Needed: a lid over the gears, motor and wiring of a cat toy. It supports the upper ends of the gear pins, holds the motor down and keeps hair out. Datum: the toy's axis and the inner floor; x right, y back.

- 2 mm pins at (25, -31.5), (25, -18) and (16.3, -7.6) reach up to 20.5 mm. Their gears' tops are at 16.95, 16.2 and 13.1 mm. A pin takes about 7 N sideways, shared with the floor.
- The motor's upper flat is at 15.75 mm, from x = -8.5 to 11.5 at y = -31.5.
- Posts for 2.9 mm screws, 10 mm high: (0, -50), (±43.3, 25).
- A turning sleeve, 13.4 mm across, passes up the middle. The hub above has a skirt, 27.2 mm inside, that ends at 23 mm. Within it turns a clutch disc, 24 mm across, the underside of its rim at 25 mm.
- Wires reach 18.5 mm near the middle.
- At the back is a battery well. Its roof, at 16 mm, reaches out to 70 mm radius, and a wire crosses it at 18 mm, within 63 mm radius.
- A wall surrounds it at 74.8 mm radius. A roller sweeps over the edge and slopes down outward: it reaches 21.7 mm at 69 mm radius and 19.7 mm at 74.3 mm.

100,000 a year, indoors.

One moulding can close the drive and also be its upper bearing plate. HIPS is stiff enough for a few newtons per pin and is cheap, with a 1.6 mm wall.

The top lies 22 mm above the floor. Held flat to the edge, it would meet the roller, which comes down from 21.7 to 19.7 mm there, so outside 60 mm radius it slopes down by 4 mm. That leaves 1.7 mm under the roller at the edge. The edge ends at 74.3 mm, about 0.5 mm from the surrounding wall.

Bosses reach down to 0.2 mm above each gear, which sets the end play. Their blind holes, 2.1 mm wide, end at 20.9 mm, so the longest pin does not lift the cover. Two ribs end on the motor's flat.

Three cups carry the screws down to the posts and sink their heads. Round the middle hole, which clears the sleeve by 1 mm, a collar 2.5 mm high stands 1.5 mm up inside the hub's skirt. Hair has to turn two corners to get in there, and nothing rubs. The 0.5 mm gap round the edge is straight, so some hair can fall through it. The gears lie 25 mm further in, but as drawn the cover does not keep hair out. A ring of 1 mm felt must be glued under the edge, from 71 to 75.3 mm radius, so that it presses on the surrounding wall and closes the gap. Its lower face is at 16.3 mm at its inner edge, and the battery well's roof, at 16 mm, ends before it.

The model, in CadQuery:

```python
"""Drive cover. z = 0 lies 5 mm below the inner floor."""

from math import cos, radians, sin, tan
import cadquery as cq

DRAFT = 1
FINE_DRAFT = 0.6  # ribs
SKIRT_Z = 5  # the inner floor
FLOOR_TOP = SKIRT_Z
THIN = 1.6  # the cover's wall
COVER_Z, COVER_R, COVER_KNEE_R, COVER_DROP = 27, 74.3, 60, 4
COVER_SCREWS, COVER_SCREW_R, COVER_JOINT_Z = (0, 120, -120), 50, 15
COLLAR_D, COLLAR_H = 25.6, 2.5
MODULE = 0.5
MOTOR_TEETH = 10
PINION_TEETH = 12
WHEEL_TEETH = 42
OUTPUT_TEETH = 60
TRAIN_ANGLES = (-25, -50, -90)  # from the output gear back to the crown gear, from +x
PINION_H = 4
WHEEL_H = 2.5
END_PLAY = 0.2
CROWN_DISC = 1.5
MOTOR_Z = 13.2
MOTOR_SET_BACK = 13.5
STEP_Z = (14.7, 11.6)
PIN_D = 2
PIN_BOSS_D = 4.2
PIN_ROOM = 20.9  # between the floors of their holes; the longest is 20.5
SLEEVE_D = 13.4
BIG_CLEAR = 3.2
MOTOR_FLATS = 15.1


def around(r, bearing):
    return r * sin(radians(bearing)), -r * cos(radians(bearing))


def onward(start, length, angle):
    return start[0] + length * cos(radians(angle)), start[1] + length * sin(radians(angle))


SECOND_PIN = onward((0, 0), MODULE * (PINION_TEETH + OUTPUT_TEETH) / 2, TRAIN_ANGLES[0])
FIRST_PIN = onward(SECOND_PIN, MODULE * (PINION_TEETH + WHEEL_TEETH) / 2, TRAIN_ANGLES[1])
CROWN_PIN = onward(FIRST_PIN, MODULE * (PINION_TEETH + WHEEL_TEETH) / 2, TRAIN_ANGLES[2])
CROWN_Z = MOTOR_Z + MODULE * (MOTOR_TEETH / 2 + 1.5)  # the floor between its teeth
GEAR_SEATS = (  # pin and top of its gear
    (CROWN_PIN, CROWN_Z + CROWN_DISC + PINION_H),
    *((pin, z + PINION_H + WHEEL_H) for pin, z in zip((FIRST_PIN, SECOND_PIN), STEP_Z)),
)
MOTOR_X = CROWN_PIN[0] - MOTOR_SET_BACK
MOTOR_SADDLES = (MOTOR_X - 4, MOTOR_X - 16)


def peg(d, z0, z1, draft=DRAFT, at=(0, 0)):
    """A round boss or hole, d across at z0, that narrows toward z1."""
    if not draft:
        return cq.Workplane("XY", origin=(*at, z0)).circle(d / 2).extrude(z1 - z0)
    height = abs(z1 - z0)
    far = d - 2 * height * tan(radians(draft))
    way = cq.Vector(0, 0, 1 if z1 > z0 else -1)
    return cq.Workplane(obj=cq.Solid.makeCone(d / 2, far / 2, height, cq.Vector(*at, z0), way))


def pad(x, y, z0, z1, draft=FINE_DRAFT, at=(0, 0)):
    """A rib or pocket, x by y at z0, that narrows toward z1."""
    less = 2 * abs(z1 - z0) * tan(radians(draft))
    return (
        cq.Workplane("XY", origin=(*at, z0))
        .rect(x, y)
        .workplane(offset=z1 - z0)
        .rect(x - less, y - less)
        .loft(ruled=True)
    )


def lead_in(d, z, way, size=0.4, at=(0, 0)):
    """Chamfers the mouth of a hole that goes from z up (1) or down (-1)."""
    return peg(d + 2 * size, z, z + way * 1.5 * size, 45, at)


def turned(*points):
    """A ring or disc from its section, as (radius, z)."""
    return cq.Workplane("XZ").polyline(points).close().revolve(360, (0, 0, 0), (0, 1, 0))


under, rim = COVER_Z - THIN, COVER_Z - COVER_DROP
bore = SLEEVE_D / 2 + 1
cover = (
    turned((bore, under), (COVER_KNEE_R - 0.3, under), (COVER_R, rim - THIN), (COVER_R - 0.05, rim), (COVER_KNEE_R, COVER_Z), (bore, COVER_Z))
    .union(peg(COLLAR_D, COVER_Z, COVER_Z + COLLAR_H))
    .cut(peg(COLLAR_D - 2.6, COVER_Z + COLLAR_H, COVER_Z))
)
for screw in [around(COVER_SCREW_R, a) for a in COVER_SCREWS]:
    cover = (
        cover.union(peg(10, under, COVER_JOINT_Z, at=screw))
        .cut(peg(6.9, COVER_Z, COVER_JOINT_Z + THIN, at=screw))
        .cut(peg(BIG_CLEAR, COVER_JOINT_Z, COVER_JOINT_Z + THIN, 0, at=screw))
    )
for pin, top in GEAR_SEATS:
    cover = (
        cover.union(peg(PIN_BOSS_D + 0.2, under, top + END_PLAY, at=pin))
        .cut(peg(PIN_D + 0.1, top + END_PLAY, FLOOR_TOP + PIN_ROOM, 0, at=pin))
        .cut(lead_in(PIN_D + 0.1, top + END_PLAY, 1, 0.3, at=pin))
    )
for x in MOTOR_SADDLES:
    cover = cover.union(pad(1.2, 12, under, MOTOR_Z + MOTOR_FLATS / 2, at=(x, CROWN_PIN[1])))

result = cover
```
